- Job: joins a robot's forearm reducer to the front of its elbow housing.
- Datum: forearm axis on the housing's front face; x sideways, y up.
- Housing: opening 96 mm wide, from y -38 to 65. M6 threads at (±50, 58) and (±42, -47); 5 mm dowels at (±53, 40).
- Reducer: its fixed hub, 70 mm across, ends 9 mm ahead of the housing face. It has twelve M5 threads on a 58 mm circle, screwed from behind. A 25 mm hollow shaft passes through.
- Behind: a belt runs 6 mm from the housing face. The motor hangs on two M4 pillars at (±28, 42). An M4 earth point is needed.
- In front: the forearm's end turns 14 mm ahead of the housing face. Its lip seal runs on this part at 114 mm diameter.
- Zero: a setting gauge pins the forearm to this part at the joint's zero. It needs a 3 mm hole, 4 mm deep, in the side edge at x 61, y 0, 6 mm ahead of the housing face.
- Load: 187 N m of tilt.
- Room: 130 × 140 mm.
- 300 a year.

This plate carries the whole forearm, so it is milled from 6061-T6 with an accurate seat and a flat front for the seal. At 12 mm thick it leaves 2 mm to the turning forearm.

The hub sits in a 70 mm recess, 3 mm deep. Its screw heads are sunk 2 mm from behind, which keeps them about 3 mm from the belt and leaves 7 mm of metal under them. A 44 mm bore clears the shaft.

The housing screws stand in rows 105 mm apart, so 187 N m up or down puts about 187 / 0.105 / 2 = 890 N on each; tilt along a diagonal puts about 1.4 kN on one. Their heads lie in 11 mm counterbores. The lower pair is 63 mm from the axis, so the counterbores start at 57.5 mm, just outside the seal's track at 57.

One dowel has a round hole. The other has a slot, 7 × 5.02 mm, that points to the first, so small errors in spacing cannot jam the plate.

The part in OpenSCAD (millimetres):

```openscad
// J4 plate.

$fn = 96;
eps = 0.01;

ELBOW_UP = 60;
PITCH_4 = 0.7;
CLEAR_5 = 5.5;
CLEAR_6 = 6.6;
DRILL_POINT = 140;
LEAD_IN = 0.5;
DOWEL_SLOT = [7, 5.02];  // for the second of two 5 mm dowels
MARK_D = 3;  // zero holes: the two pins of a setting gauge enter a joint's pair only at its zero
MARK_H = 4;
J4_HUB = 70;
J4_HUB_PCD = 58;
ELBOW_TOP = 132;
J4_PLATE_T = 12;
J4_PLATE_W = 122;
J4_HUB_SUNK = 2;
J4_CENTRES = 42;
PLATE_EARS = 28;

J4_PLATE_SCREW_AT = [[-50, 58], [50, 58], [-42, -47], [42, -47]];
J4_DOWEL_AT = [[-53, 40], [53, 40]];
PILLAR_AT = [[-PLATE_EARS, J4_CENTRES], [PLATE_EARS, J4_CENTRES]];
PLATE_EARTH = [36, -22];
J4_PLATE_OUTLINE = [
    for (side = [1, -1])
        let (edge = [
            [J4_PLATE_W / 2 - 10, -ELBOW_UP],
            [J4_PLATE_W / 2, -16],
            [J4_PLATE_W / 2, ELBOW_TOP - ELBOW_UP - 11],
            [J4_PLATE_W / 2 - 10, ELBOW_TOP - ELBOW_UP]
        ])
        for (k = [0 : 3])
            let (p = edge[side > 0 ? k : 3 - k])
            [side * p[0], p[1]]
];

// A hole down from z = 0.
module bore(d, depth) {
    translate([0, 0, -depth]) cylinder(h = depth + eps, d = d);
}

module through(d) {
    bore(d, J4_PLATE_T + eps);
}

// A hole up from the plate's front face.
module front_bore(d, depth) {
    translate([0, 0, -J4_PLATE_T - eps]) cylinder(h = depth + eps, d = d);
}

// A fitted hole in the front face, with a lead-in.
module front_seat(d, depth) {
    front_bore(d, depth);
    translate([0, 0, -J4_PLATE_T - eps])
        cylinder(h = LEAD_IN + eps, r1 = d / 2 + LEAD_IN + eps, r2 = d / 2);
}

// A blind thread and its drill.
module tap(d, pitch, depth) {
    r = (d - pitch) / 2;
    full = depth + 3 * pitch;
    rotate_extrude()
        polygon([
            [0, eps], [d / 2, eps], [d / 2, -depth], [r, -depth],
            [r, -full], [0, -full - r / tan(DRILL_POINT / 2)]
        ]);
}

// It lies along x, which points to the other dowel.
module dowel_slot() {
    for_ends = (DOWEL_SLOT[0] - DOWEL_SLOT[1]) / 2;
    hull()
        for (x = [-for_ends, for_ends])
            translate([x, 0, 0]) through(DOWEL_SLOT[1]);
}

difference() {
    translate([0, 0, -J4_PLATE_T])
        linear_extrude(J4_PLATE_T)
            offset(r = 4) offset(delta = -4) polygon(J4_PLATE_OUTLINE);

    // hub
    front_seat(J4_HUB, 3, $fn = 192);
    front_bore(44, J4_PLATE_T + eps, $fn = 192);
    for (k = [0 : 11])
        rotate([0, 0, 15 + 30 * k]) translate([J4_HUB_PCD / 2, 0, 0]) {
            bore(9.5, J4_HUB_SUNK);
            through(CLEAR_5);
        }

    // pillars and earth
    for (p = [each PILLAR_AT, PLATE_EARTH])
        translate(p) tap(4, PITCH_4, 7.5);

    // dowels
    translate(J4_DOWEL_AT[0]) through(5);
    translate(J4_DOWEL_AT[1]) dowel_slot();

    // plate screws
    for (p = J4_PLATE_SCREW_AT)
        translate(p) {
            front_bore(11, 6);
            through(CLEAR_6);
        }

    // zero hole
    translate([J4_PLATE_W / 2, 0, -J4_PLATE_T / 2])
        rotate([0, 90, 0]) bore(MARK_D, MARK_H);
}
```
